- Insulates the copper from the iron in one slot of a motor stator.
- The stack is 100 mm long with 18 slots; at 3,000 motors that makes 54,000 liners a year.
- Each slot lies between parallel 6.2 mm teeth, from 37 to 48.5 mm radius. It is 6.8 mm wide at the inner end and 10.8 mm at the outer end, where the corners have a 2 mm radius.
- Wires enter through a 2.5 mm mouth at the inner end, so that side must stay open. A separate piece closes it later.
- The slot takes 24 turns of two 1.0 mm enamelled wires, fed from 300 V.
- End turns begin 4 mm beyond each end of the stack.
- Resin fills the slot afterwards; the winding may reach 155 °C.

Every tenth of a millimetre here is taken from the copper, so the liner is a thin film: 0.3 mm flexible PET laminate of class F. With 0.05 mm left for resin, it costs the slot 0.7 mm of width.

It is a U that follows both teeth and the slot's floor and stays open toward the mouth. The outer corners have a radius of 1.95 mm, so the film lies into the slot's 2 mm corners without bridging them.

The liner is 106 mm long and stands 3 mm out of the stack at each end. That keeps the wires off the sharp edge of the iron where they turn, and still leaves 1 mm before the end turns.

One thickness and an open shape allow flat blanks from a steel-rule die, creased hot. At 54,000 a year no moulding is needed.

The part in FreeCAD (millimetres):

```python
"""Slot liner."""

import math
import FreeCAD as App
import Part
from FreeCAD import Vector

SLOTS = 18
SHEET, SHEETS = 0.5, 200
STACK = SHEET * SHEETS
SLOT = dict(top=37, bottom=48.5, tooth=6.2, corner=2)
FILM = 0.3
CUFF = 3
RESIN = 0.05


def lean(height, angle):
    return height * math.tan(math.radians(angle))


def slot_half(x, tooth, lining):
    return lean(x, 180 / SLOTS) - (tooth / 2 + lining) / math.cos(math.pi / SLOTS)


def slot_body(top, bottom, tooth, corner, lining=0):
    """A slot on the x axis between parallel teeth, less its lining, with both lower corners round."""
    low = bottom - lining
    narrow, wide = slot_half(top, tooth, lining), slot_half(low, tooth, lining)
    points = [(top, -narrow), (low, -wide), (low, wide), (top, narrow), (top, -narrow)]
    profile = Part.Face(Part.makePolygon([Vector(x, y, -CUFF) for x, y in points]))
    body = profile.extrude(Vector(0, 0, STACK + 2 * CUFF))
    corners = [
        e for e in body.Edges
        if e.BoundBox.ZLength > STACK and e.CenterOfMass.x > (top + low) / 2
    ]
    return body.makeFillet(corner - lining, corners)


def liner_body(slot, inset=0):
    return slot_body(**{**slot, "top": slot["top"] + RESIN}, lining=RESIN + inset)


outer = liner_body(SLOT)
inner = liner_body(SLOT, FILM)

result = outer.cut(inner)
Part.show(result)
```
